This housing joins a robot's lower arm to its forearm and encloses the wrist's greased gears. From the elbow axis (x forward, y left, z up, mm), the elbow reducer seats at y = −90: pilot 165, sixteen M8 on 185. Its motor seats at y = 22: pilot 110, four M8 on 145. The roll reducer, on an axis along x at z = 210, seats at x = 345: pilot 160, twelve M8 on 176. Three motors seat at x = 156, pilot 95, four M6 on 115, at (y, z) = (104, 150), (59, 259) and (−60, 249). Their pinions are 92, 48 and 48 across; the largest wheel is 156. Two stop posts with 30 × 12 spigots stand on y = −115 at (x, z) = (250, 100) and (278, 284), taking up to 26 kN. A shaft's 24 × 5 bearing sits on the roll axis, up to x = 168. A cable box stands at z = 318 on four M6 at x = 298 ± 26, y = ±58, and a conduit's bracket on y = −115 on two M8 at (x, z) = (280, 230) and (314, 230). Mass loads the shoulder; 1,200 a year, for a splashed, dusty cell.

Mass counts here, and the shape is a closed box with two crossing axes, so I choose an A356 casting. At 1,200 a year sand moulds suit it better than dies. It is cast on its side round two cores, one for the gear room and one for the elbow reducer's pocket, then milled from five sides.

Bays of 98 and 56 mm leave 3 and 4 mm round the pinions. The rear wall is about 15 mm thick. Each wrist motor's innermost screw stands over the gear room, so its hole goes right through and is sealed with thread locker.

The neck between the axes is pocketed from the right, which leaves a 37 mm web. The pocket's upper flange thickens toward the gear case. The stop posts sit in cast bosses; 26 kN on a 30 × 12 mm spigot presses the aluminium with 72 MPa. Machined faces carry 3 to 6 mm of stock, but the floor round the bearing has 2 mm, and the top face at the grease outlet, (x, y) = (241, 30), only 0.9 mm. A sand casting can be out by more than that, and the plug's ring would then sit on cast skin, so a spot face goes 2 mm deeper there, 2.9 mm under the skin. Its 14 mm clear the plug's 12 mm head and stay 1 mm inside the edge of the milled top face.

The part in build123d (millimetres):

```python
"""Elbow housing."""

import functools
import math
from collections import namedtuple
from build123d import *

PX = (1, 0, 0)
NX = (-1, 0, 0)
PY = (0, 1, 0)
NY = (0, -1, 0)
PZ = (0, 0, 1)
Holes = namedtuple("Holes", "kind way spots d depth fine", defaults=(None,))
Facing = namedtuple("Facing", "way at width height corner stock")
Slot = namedtuple("Slot", "way start end width depth")
Key = namedtuple("Key", "width height length shaft_depth hub_depth")
Spur = namedtuple("Spur", "module teeth z0 z1 thin", defaults=(0.04,))
Motor = namedtuple("Motor", "size pcd screw pilot shaft shaft_length key key_at end_screw flange stator brake length encoder bore stack kw rated peak amps rpm kg")
Reducer = namedtuple("Reducer", "flange body length back f0 f1 case_pcd case_count case_screw carrier carrier_pcd carrier_count carrier_screw hollow ratio rated kg dowel")


def square_to(way, at=(0, 0, 0)):
    """The plane through a point whose normal is way."""
    return Plane(at, PY if way[0] else PX, way)


def spots(way, at, offsets):
    return [tuple(square_to(way, at).from_local_coords(offset)) for offset in offsets]


def bolt_circle(way, at, pcd, count, start=0):
    turns = [math.radians(start + 360 * k / count) for k in range(count)]
    return spots(way, at, [(pcd / 2 * math.cos(t), pcd / 2 * math.sin(t)) for t in turns])


def polar(radius, angle):
    return radius * math.cos(math.radians(angle)), radius * math.sin(math.radians(angle))


def disc(way, at, d, stock):
    return Facing(way, at, d, d, d / 2, stock)


def grease_ports(way, places, depth=10):
    """M8 x 1, for a nipple DIN 71412 or a plug DIN 908."""
    return Holes("tap", way, places, 8, depth, 1)


def zero_mark(way, at, first, last, angle=0):
    """A notch along a radius of a face. The two notches of an axis line up at its zero, and then take a 6 mm gauge together."""
    return Slot(way, *spots(way, at, [polar(first, angle), polar(last, angle)]), 6, 3)


def dowel_holes(way, at, pcd, d, *angles):
    """Each is as deep as half its dowel is long."""
    return Holes("ream", way, spots(way, at, [polar(pcd / 2, angle) for angle in angles]), d, DOWEL_LENGTH[d] / 2)


FOREARM_UP = 210
STOCK = 3  # on faces of castings that are machined
DRAFT = 1.5
LEAD_IN = 0.5
PITCH = {3: 0.5, 4: 0.7, 5: 0.8, 6: 1, 8: 1.25, 10: 1.5, 12: 1.75, 16: 2, 20: 2.5}
CLEARANCE = {3: 3.4, 4: 4.5, 5: 5.5, 6: 6.6, 8: 9, 10: 11, 12: 13.5, 16: 17.5, 20: 22}
DOWEL_LENGTH = {6: 16, 8: 16, 10: 20}
BEARING = {"6801": (12, 21, 5), "6001": (12, 28, 8), "6002": (15, 32, 9), "6806": (30, 42, 7), "6906": (30, 47, 9), "6802": (15, 24, 5), "6810": (50, 65, 7)}
KEY_6 = Key(6, 6, 20, 3.5, 2.8)
KEY_8 = Key(8, 7, 32, 4, 3.3)
MEDIUM_MOTOR = Motor(130, 145, 8, 110, 24, 58, KEY_8, 36, 6, 12, 140, 188, 225, 84, 75, 112, 1.8, 11.5, 28.7, 17, 4000, 11)
SMALL_MOTOR = Motor(100, 115, 6, 95, 19, 45, KEY_6, 30, 6, 10, 135, 178, 212, 76, 46, 80, 1.5, 4.9, 14.7, 9, 4500, 6.5)
MOTOR_PILOT = 3
SMALL_PILOT = 6
U_REDUCER = Reducer(202, 165, 83, 10, 20, 38, 185, 16, 8, 146, 110, 10, 12, 41, 131, 1400, 12, 8)
R_REDUCER = Reducer(190, 160, 100, 6, 16, 32, 176, 12, 8, 134, 108, 8, 8, 75, 45, 265, 11, 8)


def case_dowel(reducer, way, at, angle):
    return dowel_holes(way, at, reducer.case_pcd, reducer.dowel, angle)


S_WHEEL_TEETH, S_PINION_TEETH = Spur(2, 110, 0, 20), Spur(2, 30, 57, 81)
R_WHEEL_TEETH, R_PINION_TEETH = Spur(2, 76, 8, 26), Spur(2, 44, 73, 95)
B_WHEEL_TEETH, T_WHEEL_TEETH, WRIST_PINION_TEETH = Spur(1.5, 72, 0, 12), Spur(1.5, 66, 0, 12), Spur(1.5, 30, 36, 52)
CHEEK_TEETH = Spur(2, 43, 3, 15)
SPUR_PAIRS = (S_WHEEL_TEETH, S_PINION_TEETH), (R_WHEEL_TEETH, R_PINION_TEETH), (B_WHEEL_TEETH, WRIST_PINION_TEETH), (T_WHEEL_TEETH, WRIST_PINION_TEETH), (CHEEK_TEETH, CHEEK_TEETH)
S_CENTRES, R_CENTRES, B_CENTRES, T_CENTRES, CHEEK_CENTRES = (a.module * (a.teeth + b.teeth) / 2 for a, b in SPUR_PAIRS)
STOP_COLLAR = 58
STOP_SPIGOT = (30, 12)
STOP_SCREW = 16


def post_holes(way, places, thread):
    """The bores of the posts' spigots, and the threads under them."""
    d, sunk = STOP_SPIGOT
    seats = Holes("seat", way, places, d, sunk + 0.5)
    return seats, Holes("tap", way, [tuple(Vector(at) - Vector(way) * seats.depth) for at in places], STOP_SCREW, thread)


U_CARRIER_Z = 128
U_RIM, U_CASE_Y, U_MOTOR_FACE = -115, -U_CARRIER_Z + U_REDUCER.f1, 22
U_HUB = [(222, U_RIM - STOCK), (234, U_RIM + 3, 6), (240, 0), (196, U_MOTOR_FACE + STOCK, 26)]
U_ROOM = [(196, 0), (196, 22), (157, 22), (157, 76), (155, 99), (138, 105)]  # from the rim inward
NECK = [(0, 0, 106), (290, -215, -250), (272, 122, 42), (215, 160, 24), (108, 192, -62)]  # side outline
NECK_Y, NECK_EDGE = (-96, 17), 14
NECK_POCKET, NECK_POCKET_FLOOR = [(142, 44, 18), (206, 80, 14), (122, 82, 18)], -20  # its upper flange thickens toward the gear case
GEAR_REAR, R_CASE_X = 156, 345
GEAR_BOX = [(0, 78, 32), (-80, 72, 32), (-52, -48, 60), (0, -94, 32), (132, -86, 34), (132, -32, 34), (82, 75, 32)]  # (y, height above the roll axis, radius)
GEAR_BOX_END, BARREL_D = 268, 208
GEAR_SEAM_X, GEAR_SEAM = 196, 2.5  # a cast vee sets the motors' end off from the gear case
GEAR_FLOOR, GEAR_ROOM = 168, [(120, 170), (168, 180), (168, 268), (153, 282), (153, R_CASE_X + 10)]
WRIST_MOTORS = {
    axis: (GEAR_REAR, polar(centres, angle)[0], FOREARM_UP + polar(centres, angle)[1])
    for axis, centres, angle in (("R", R_CENTRES, -30), ("B", B_CENTRES, 40), ("T", T_CENTRES, 147))
}
GEAR_BAYS = [(WRIST_MOTORS["R"][1:], 98, 270), (WRIST_MOTORS["B"][1:], 56, 262), (WRIST_MOTORS["T"][1:], 56, 262), ((-36, 142), 52, 272)]  # (y, z), diameter, front end
TOP_PAD_AT, TOP_PAD = (298, 0, 318), (84, 150)
SIDE_PAD_AT, SIDE_PAD = (297, U_RIM, 226), (64, 52)
U_STOPS = [(250, U_RIM, 100), (278, U_RIM, 284)]  # the upper one stops the arm short of the conduit, even with its sleeve crushed
CASING_BOX_THREADS = Holes("tap", PZ, spots(PZ, TOP_PAD_AT, [(x, y) for x in (-26, 26) for y in (-58, 58)]), 6, 13)
CASING_SIDE_THREADS = Holes("tap", NY, spots(NY, SIDE_PAD_AT, [(-17, 4), (17, 4)]), 8, 16)
CASING_U_GREASE = grease_ports(PY, spots(PY, (0, U_MOTOR_FACE, 0), [(0, -74), (0, 74)]))
CASING_R_GREASE, CASING_R_OUTLET = grease_ports(NX, [(GEAR_REAR, 16, FOREARM_UP - 32)], 15), grease_ports(PZ, [(241, 30, TOP_PAD_AT[2] - 2)])
CASING_R_OUTLET_FACE = Holes("sink", PZ, [(x, y, z + 2) for x, y, z in CASING_R_OUTLET.spots], 14, 2)  # takes the plug's ring below the cast skin
CASING_R_OUTLET_WAY = CASING_R_OUTLET._replace(kind="drill", d=6, depth=34)
CASING_STOP_SEATS, CASING_STOP_THREADS = post_holes(NY, U_STOPS, 34)
CASING_U_DOWEL, CASING_R_DOWEL = case_dowel(U_REDUCER, NY, (0, U_CASE_Y, 0), 11.25), case_dowel(R_REDUCER, PX, (R_CASE_X, 0, FOREARM_UP), 0)
CASING_U_MARK, CASING_R_MARK = zero_mark(NY, (0, U_RIM, 0), 108, 122, 90), zero_mark(PX, (R_CASE_X, 0, FOREARM_UP), 99, 108)
CASING_FIXTURE = Holes("drill", PY, [(x, NECK_Y[1], z) for x, z in ((143, 45), (123, 81), (168, 60), (160, 80))], CLEARANCE[6], NECK_Y[1] - NECK_POCKET_FLOOR)  # for the screws of the fixture
CASING_DETAILS = [CASING_STOP_SEATS, CASING_U_DOWEL, CASING_R_DOWEL, CASING_U_MARK, CASING_R_MARK, CASING_R_OUTLET_FACE, CASING_R_OUTLET, CASING_R_OUTLET_WAY, CASING_FIXTURE]
MOTOR_CORNERS = [sorted(bolt_circle(NX, at, SMALL_MOTOR.pcd, 4, 45), key=lambda spot: math.hypot(spot[1], spot[2] - FOREARM_UP)) for at in WRIST_MOTORS.values()]
CASING_INNER_THREADS = Holes("tap", NX, [inner for inner, *_ in MOTOR_CORNERS], 6, 16)
CASING_OUTER_THREADS = Holes("tap", NX, [spot for _, *outer in MOTOR_CORNERS for spot in outer], 6, 13)
CASING_CUTS = {
    NY: [
        disc(NY, (0, U_RIM, 0), 250, STOCK),
        Facing(NY, (280, U_RIM, 190), 150, 264, 25, STOCK),
        Holes("seat", NY, [(0, U_RIM, 0)], U_REDUCER.flange + 4, U_CASE_Y - U_RIM),
        Holes("seat", NY, [(0, U_CASE_Y, 0)], U_REDUCER.body, 48),
        Holes("tap", NY, bolt_circle(NY, (0, U_CASE_Y, 0), U_REDUCER.case_pcd, U_REDUCER.case_count), 8, 20),
        CASING_STOP_THREADS,
        CASING_SIDE_THREADS,
    ],
    PY: [
        disc(PY, (0, U_MOTOR_FACE, 0), 216, STOCK),
        Holes("seat", PY, [(0, U_MOTOR_FACE, 0)], MEDIUM_MOTOR.pilot, MOTOR_PILOT + 1),
        Holes("seat", PY, [(0, U_MOTOR_FACE - MOTOR_PILOT - 1, 0)], 48, 30),
        Holes("tap", PY, bolt_circle(PY, (0, U_MOTOR_FACE, 0), MEDIUM_MOTOR.pcd, 4, 45), 8, 17),
        CASING_U_GREASE,
        CASING_U_GREASE._replace(kind="drill", d=5, depth=60),
    ],
    NX: [
        Facing(NX, (GEAR_REAR, 20, 250), 320, 180, 25, 2 * STOCK),
        Facing(NX, (GEAR_REAR, 120, 160), 150, 190, 25, 2 * STOCK),
        Holes("seat", NX, [WRIST_MOTORS["R"]], SMALL_MOTOR.pilot, 16),
        Holes("seat", NX, [WRIST_MOTORS[a] for a in "BT"], SMALL_MOTOR.pilot, SMALL_PILOT + 1),
        Holes("seat", NX, [(GEAR_REAR + SMALL_PILOT + 1, *WRIST_MOTORS[a][1:]) for a in "BT"], 52, 9),
        CASING_INNER_THREADS,
        CASING_OUTER_THREADS,
        CASING_R_GREASE,
    ],
    PX: [
        disc(PX, (R_CASE_X, 0, FOREARM_UP), 270, 2 * STOCK),
        Holes("seat", PX, [(R_CASE_X, 0, FOREARM_UP)], R_REDUCER.body, 70),
        Holes("sink", PX, [(GEAR_FLOOR + STOCK, 0, FOREARM_UP)], 30, STOCK),
        Holes("seat", PX, [(GEAR_FLOOR, 0, FOREARM_UP)], *BEARING["6802"][1:]),  # H7: the outer ring slides in, and floats
        Holes("sink", PX, [(GEAR_FLOOR - BEARING["6802"][2], 0, FOREARM_UP)], 20, 2.5),
        Holes("tap", PX, bolt_circle(PX, (R_CASE_X, 0, FOREARM_UP), R_REDUCER.case_pcd, R_REDUCER.case_count, 15), 8, 18),
    ],
    PZ: [Facing(PZ, TOP_PAD_AT, 130, 200, 25, 2 * STOCK), CASING_BOX_THREADS],
}


def belt_runs(circles):
    """The straight runs of a belt laid anticlockwise round circles (x, y, radius); a negative radius is a hollow corner."""
    runs = []
    for (x0, y0, r0), (x1, y1, r1) in zip(circles, [*circles[1:], circles[0]]):
        out = math.atan2(y1 - y0, x1 - x0) - math.acos((r0 - r1) / math.hypot(x1 - x0, y1 - y0))
        runs.append(((x0 + r0 * math.cos(out), y0 + r0 * math.sin(out)), (x1 + r1 * math.cos(out), y1 + r1 * math.sin(out))))
    return runs


def belt(circles, plane=Plane.XY):
    """The face inside that belt."""
    runs, edges = belt_runs(circles), []
    for (a, b), (c, _) in zip(runs, [*runs[1:], runs[0]]):
        edges += [Edge.make_line(a, b), Edge.make_tangent_arc(b, Vector(b) - Vector(a), c)]
    return plane * Face(Wire(edges))


def corners(x0, x1, y0, y1, radius):
    """The circles of a rounded rectangle."""
    return [(x0 + radius, y0 + radius, radius), (x1 - radius, y0 + radius, radius), (x1 - radius, y1 - radius, radius), (x0 + radius, y1 - radius, radius)]


def slab(face, ahead, behind=0, edge=0, draft=DRAFT):
    """A face drawn out from the parting, with draft and rounded edges, along its normal and against it."""
    normal = face.normal_at()
    with BuildPart() as piece:
        for way, depth in ((1, ahead), (-1, behind)):
            if depth:
                extrude(face if way > 0 else -face, depth, taper=draft)
                if edge:
                    fillet(piece.faces().sort_by(Axis((0, 0, 0), normal * way))[-1].edges(), edge)
    return piece.part


def revolved(points, plane=Plane.XY, closed=False):
    """A solid of revolution about the plane's normal; unless closed, the contour is joined to the axis."""
    points = list(points)
    if not closed:
        points = [(0, points[0][1])] * bool(points[0][0]) + points + [(0, points[-1][1])] * bool(points[-1][0])
    with BuildPart() as piece:
        with BuildSketch(Plane(plane.origin, plane.x_dir, -plane.y_dir)):
            with BuildLine():
                for a, b in zip(points, [*points[1:], points[0][:2]]):
                    ends = (a[0] / 2, a[1]), (b[0] / 2, b[1])
                    RadiusArc(*ends, -b[2]) if len(b) > 2 else Line(*ends)
            make_face()
        revolve(axis=Axis(plane.origin, plane.z_dir))
    return piece.part


def cutter(feature):
    """What one machined feature takes away, under the plane z = 0 (a facing: above it)."""
    if isinstance(feature, Facing):
        with BuildPart() as swept:
            with BuildSketch():
                Circle(feature.corner) if feature.width == 2 * feature.corner else RectangleRounded(feature.width, feature.height, feature.corner)
            extrude(amount=feature.stock + 1)
        return swept.part
    if isinstance(feature, Slot):
        with BuildPart() as swept:
            with BuildSketch(Plane.XY.offset(1)):
                SlotCenterPoint(square_to(feature.way, feature.start).to_local_coords(Vector(feature.end)) / 2, (0, 0), feature.width)
            extrude(amount=-feature.depth - 1)
        return swept.part
    d, depth = feature.d, feature.depth
    if feature.kind == "tap":
        core, run_out = tap_drill(feature), 2 * pitch_of(feature)
        return revolved([(core, -depth - run_out), (core, -depth), (d, -depth), (d, 0)])
    if feature.kind in ("seat", "ream"):
        return revolved([(d, -depth), (d, -LEAD_IN), (d + 2 * LEAD_IN, 0)])
    return revolved([(d, -depth), (d, 0)])


def pitch_of(holes):
    return holes.fine or PITCH[holes.d]


def tap_drill(holes):
    return round(holes.d - pitch_of(holes) + 0.01, 1)


def machined(*features):
    """Cuts the features out of the piece that is being built."""
    for feature in features:
        places = feature.spots if isinstance(feature, Holes) else [feature.at if isinstance(feature, Facing) else feature.start]
        tool = cutter(feature).solid()
        add([square_to(feature.way, at).location * tool for at in places], mode=Mode.SUBTRACT)


def every(cuts):
    return [feature for side in cuts.values() for feature in side]


def with_draft(x0, x1, z0, z1, reach):
    """The room between drafted stock faces, for a casting that is parted on y = 0; the sizes hold at y = +-reach."""
    more = reach * math.tan(math.radians(1))
    return slab(belt(corners(x0 - more, x1 + more, z0 - more, z1 + more, 10), Plane.XZ), reach, reach, draft=1)


def gear_box_section(x, share, inset=0):
    """The gear box's outline, blended by share into the round barrel."""
    blended = []
    for y, z, radius in GEAR_BOX:
        to_y, to_z = polar(3, math.degrees(math.atan2(z, y)))
        blended.append((y + (to_y - y) * share, z + (to_z - z) * share, radius + (BARREL_D / 2 - 3 - radius) * share - inset))
    return belt(blended, square_to(PX, (x, 0, FOREARM_UP)))


@functools.cache
def casing_body():
    with BuildPart() as box:
        shares = [k / 8 for k in range(9)]
        loft([gear_box_section(GEAR_BOX_END + (R_CASE_X + 8 - GEAR_BOX_END) * t, t * t * (3 - 2 * t)) for t in shares])
        rear, root, front = (gear_box_section(GEAR_SEAM_X + s * GEAR_SEAM, 0, 0 if s else GEAR_SEAM) for s in (-1, 0, 1))
        extrude(front, GEAR_BOX_END - GEAR_SEAM_X - GEAR_SEAM)
        loft([rear, root, front], ruled=True)
        extrude(rear, GEAR_REAR - 10 - GEAR_SEAM_X)
        add(with_draft(GEAR_REAR - 2.5, R_CASE_X + 2.5, 0, 400, 180), mode=Mode.INTERSECT)
    with BuildPart() as casting:
        add(revolved(U_HUB, square_to(PY)))
        add(slab(belt(NECK, Plane.XZ), -NECK_Y[0], NECK_Y[1], NECK_EDGE))
        add(box.part)
        x, _, z = TOP_PAD_AT
        add(slab(belt(corners(x - TOP_PAD[0] / 2, x + TOP_PAD[0] / 2, z - 60, z + 5, 6), Plane.XZ), TOP_PAD[1] / 2, TOP_PAD[1] / 2, 4))
        x, y, z = SIDE_PAD_AT
        add(slab(belt(corners(x - SIDE_PAD[0] / 2 - 3, x + SIDE_PAD[0] / 2 + 3, z - SIDE_PAD[1] / 2 - 3, z + SIDE_PAD[1] / 2 + 3, 12), Plane.XZ), STOCK - y))
        for x, y, z in U_STOPS:
            add(revolved([(STOP_COLLAR + 8, 0), (STOP_COLLAR + 2, STOCK - y)], square_to(NY, (x, 0, z))))
        add(slab(belt(NECK_POCKET, Plane.XZ.offset(-U_RIM)), 0, NECK_POCKET_FLOOR - U_RIM, 8, 2), mode=Mode.SUBTRACT)
    return casting.part


@functools.cache
def casing_rooms():
    """The wrist's gear room with its bays, and the pocket of the elbow reducer."""
    with BuildPart() as gears:
        add(revolved(GEAR_ROOM, square_to(PX, (0, 0, FOREARM_UP))))
        for (y, z), d, front in GEAR_BAYS:
            rear = GEAR_FLOOR + 3
            add(revolved([(d, rear), (d, front - 12), (d - 24, front, 12)], square_to(PX, (0, y, z))))
    return gears.part, revolved([(U_ROOM[0][0], -STOCK), *U_ROOM[1:]], square_to(PY, (0, U_RIM, 0)))


with BuildPart() as housing:
    add(casing_body())
    add(casing_rooms(), mode=Mode.SUBTRACT)
    machined(*every(CASING_CUTS), *CASING_DETAILS)

result = housing.part
```
